An outdoor patrol robot needs an open-fronted enclosure, 60 a year, for its computer (126 × 96 × 36 mm), recorder (96 × 40 × 18), control board (146 × 96) and a rail-mounted safety relay (99 × 114 × 22.5). It stands on edge behind a side panel. Measured from its centre, four rubber mounts with M6 studs meet its back 125 mm to each side, 86 mm up and 106 mm down. From the mounts' faces to the panel there are at least 150 mm, which must also hold a lid with 12 mm filter covers; a tyre comes within 172 mm of the centre, toward the rear, its inner face 65 mm out from the mounts' faces. Nine M12 and two M8 sockets face the frame through the back, and four M8 ones leave through the ends. The units give off 33 W, the lid brings filtered air, and spray reaches the outside.

At 60 a year this is a sheet-metal job: 2 mm 5052, laser-cut, with four walls folded up from one blank. 5052 takes the 2 mm inside radius without cracking and needs no paint.

The floor is 280 × 240 mm. Computer, board and recorder lie side by side on it. The relay hangs from a short rail under the top wall and lies flat above the sockets' tails, so the same area is used twice. That sets the depth: 88 mm walls, with a gasket and lid above.

The back's sockets stand in two rows at the top, 27 mm apart along each row, which leaves 5 mm between the corners of their 19 mm nuts. The 10.2 mm holes for the four M8 sockets in the end walls are 48 mm up from the floor's underside, about half way up the walls. Plugs there, 32 mm long and 10 across, reach 175 mm from the centre, and pass 12 mm inboard of the tyre.

The walls meet edge to edge with a small gap and a relief at each bend. A bead of sealant closes each corner, which is cheaper than welding thin sheet and then straightening it. The relay rail's two M4 screws pass through the top wall in 4.5 mm holes, and the 0.25 mm left round each would let spray in above the relay, so the same sealant goes under their heads. The relay slides off its rail toward the lid, and the screws stay undisturbed.

The model, in CadQuery:

```python
"""Electronics box. The origin is the middle of its back's outer face; x runs rearward, y down and z out toward the lid."""

import math
import cadquery as cq

SIDES = (1, -1)  # both ways along an axis
CLEAR = {3: 3.4, 4: 4.5, 5: 5.5, 6: 6.6, 8: 9, 10: 11}  # clearance holes
CLINCH = {4: (5.4, 7.9, 2), 6: (8.7, 11, 4)}  # shank, body, height
PANEL_SOCKETS = {8: (10, 1, 12, 13, 3), 12: (16, 1.5, 15, 20, 4)}  # thread in the wall, its pitch and length; flange across and thick
FOAM_FITTED = 4
SHEET_T = 2
COMPUTER, COMPUTER_AT = (126, 96, 36, 140, []), [(-68, 30, 90)]
RELAY_X = 52
DIN_SCREW_Z = (49, 68)
RECORDER, RECORDER_AT = (96, 40, 18, 110, []), [(66, -26, 0)]
PILLAR_L = 90
BUFFER_X = 125
BUFFER_Y = (-86, 106)
LID_SEAT = SHEET_T + PILLAR_L
BOX = (280, 240, LID_SEAT - FOAM_FITTED)
BOX_BEND_R = 2
SOCKET_X, SOCKET_Y = range(-35, 101, 27), (-101, -69)
SOCKET_ROWS = (("24 V", "right driver", "contactor", "left driver", "12 V"), ("front", "reset", "network", "turret", "strip", "rear"))
BOX_SOCKETS = {name: (x, y, 8 if name in ("reset", "strip") else 12) for y, row in zip(SOCKET_Y, SOCKET_ROWS) for x, name in zip(SOCKET_X, row)}
WALL_SOCKETS, WALL_SOCKET_Z = {"stop": (-1, -62), "ring": (1, -62), "left release": (1, -38), "right release": (1, -14)}, 48
BOARD = (146, 96, 1.6)
BOARD_AT = (60, 52)
BOARD_HOLES = [(i * (BOARD[0] / 2 - 5), j * (BOARD[1] / 2 - 5)) for i in (-1, 0, 1) for j in SIDES]


def sin(a):
    return math.sin(math.radians(a))


def cos(a):
    return math.cos(math.radians(a))


def bent_strip(span, height, thickness, radius, width):
    """A strip bent up at both ends into a channel along y."""
    outer = cq.Workplane("XY").box(span, width, height, centered=(True, True, False)).edges("|Y and <Z").fillet(radius + thickness)
    inner = (
        cq.Workplane("XY", origin=(0, 0, thickness))
        .box(span - 2 * thickness, width + 2, height, centered=(True, True, False))
        .edges("|Y and <Z")
        .fillet(radius)
    )
    return outer.cut(inner)


def ears(unit, spots, d):
    return [(x + s * unit[3] / 2 * cos(turn), y + s * unit[3] / 2 * sin(turn), d) for x, y, turn in spots for s in SIDES]


def socket_hole(d):
    return PANEL_SOCKETS[d][0] + 0.2


BOX_TAPS = [*ears(COMPUTER, COMPUTER_AT, 4), *ears(RECORDER, RECORDER_AT, 4)]
STANDOFFS = [(BOARD_AT[0] + x, BOARD_AT[1] + y, 4.2) for x, y in BOARD_HOLES]
BUFFER_HOLES = [(s * BUFFER_X, y, CLEAR[6]) for s in SIDES for y in BUFFER_Y]
BOX_HOLES = [*[(x, y, CLINCH[4][0]) for x, y, _ in BOX_TAPS], *STANDOFFS, *BUFFER_HOLES, *[(x, y, socket_hole(d)) for x, y, d in BOX_SOCKETS.values()]]
WALL_SEATS = {name: ("YZ", (end * BOX[0] / 2, y, WALL_SOCKET_Z)) for name, (end, y) in WALL_SOCKETS.items()}
DIN_SEATS = [("XZ", (RELAY_X, -BOX[1] / 2, z)) for z in DIN_SCREW_Z]  # sealant goes under these screws' heads
WALL_HOLES = [*[(p, socket_hole(8)) for p in WALL_SEATS.values()], *[(p, CLEAR[4]) for p in DIN_SEATS]]
CORNER_GAP, CORNER_RELIEF = 0.3, 2


def tray(length, width, height, holes):
    """A floor with four walls folded up, which meet edge to edge."""
    corner = SHEET_T + BOX_BEND_R
    pan = cq.Workplane("XY")
    for turn, span, run in ((0, length, width), (90, width, length)):
        strip = bent_strip(span, height, SHEET_T, BOX_BEND_R, run - 2 * (corner + CORNER_GAP))
        walls = (
            cq.Workplane("XY", origin=(0, 0, corner + CORNER_RELIEF))
            .rarray(span - SHEET_T, 1, 2, 1)
            .rect(SHEET_T, run - 2 * (SHEET_T + CORNER_GAP))
            .extrude(height - corner - CORNER_RELIEF)
        )
        folded = strip.union(walls).rotate((0, 0, 0), (0, 0, 1), turn)
        pan = folded if turn == 0 else pan.union(folded)
    for x, y, d in holes:
        pan = pan.cut(cq.Workplane("XY", origin=(x, y, 0)).circle(d / 2).extrude(5, both=True))
    return pan


box = tray(*BOX, BOX_HOLES)
for (plane, seat), d in WALL_HOLES:
    box = box.cut(cq.Workplane(plane, origin=seat).circle(d / 2).extrude(2 * SHEET_T, both=True))

result = box
```
